- The part of a delivery drone that touches the ground, under a hollow plastic post.
- The post is 20 mm outside. Its lower face is 14 mm above the ground. Its hollow is 16 mm wide at the mouth and narrows slightly upward; at least 25 mm of depth is free.
- Worst landing: 147 N down and 74 N sideways on one foot.
- It must grip wet paving and soften the touch a little.
- It stays outdoors all year in sun and rain, and must not drop off in flight.
- 800 a year.

Sun and rain all year point to EPDM. It is pressed in a mould that parts at the shoulder, where the diameter changes anyway.

The body is 18 mm across, 1 mm inside the post's edge all round, so it doesn't catch on kerbs. A plug of 15.8 mm goes 10 mm up into the hollow and is glued there. Its tip is chamfered to find the mouth.

A hollow about 8 mm wide runs down from the top and stops 5 mm above the ground. It takes out a fifth of the section, which makes the foot softer. Over the remaining 204 mm², 147 N gives 0.7 MPa, and on the 115 mm² ring of the sole 1.3 MPa, which rubber bears. The 74 N sideways add 0.4 MPa of shear in the hollow part. They also bend it, most of all just under the shoulder, 14 mm above the ground: 1036 N mm on a section modulus of 545 mm³ is 1.9 MPa. With the 0.7 MPa from above, one side is pressed with 2.6 MPa and the other pulled with 1.2 MPa. EPDM tears at about 10 MPa, so it bears this too.

The sole is recessed 1.5 mm in the middle, so the foot stands on a ring from 7 to 14 mm across. The ring's edges press through a film of water better than one flat face.

CAD program (FreeCAD, mm):

```python
"""Foot."""

import FreeCAD as App
import Part
from FreeCAD import Vector

FOOT_D = 18
FOOT_H = 14
POST_BORE = 16


def turned(points):
    wire = Part.makePolygon([Vector(x, 0, z) for x, z in points + points[:1]])
    return Part.Face(wire).revolve(Vector(0, 0, 0), Vector(0, 0, 1), 360)


r, plug = FOOT_D / 2, POST_BORE / 2 - 0.12
foot = turned([
    (0, 1.5),
    (3, 1.5),
    (3.5, 0),
    (r - 2, 0),
    (r - 0.3, 2),
    (r, FOOT_H),
    (plug, FOOT_H),
    (plug, FOOT_H + 9),
    (plug - 1, FOOT_H + 10),
    (4.4, FOOT_H + 10),
    (4, 5),
    (0, 5),
])

result = foot
Part.show(result)
```
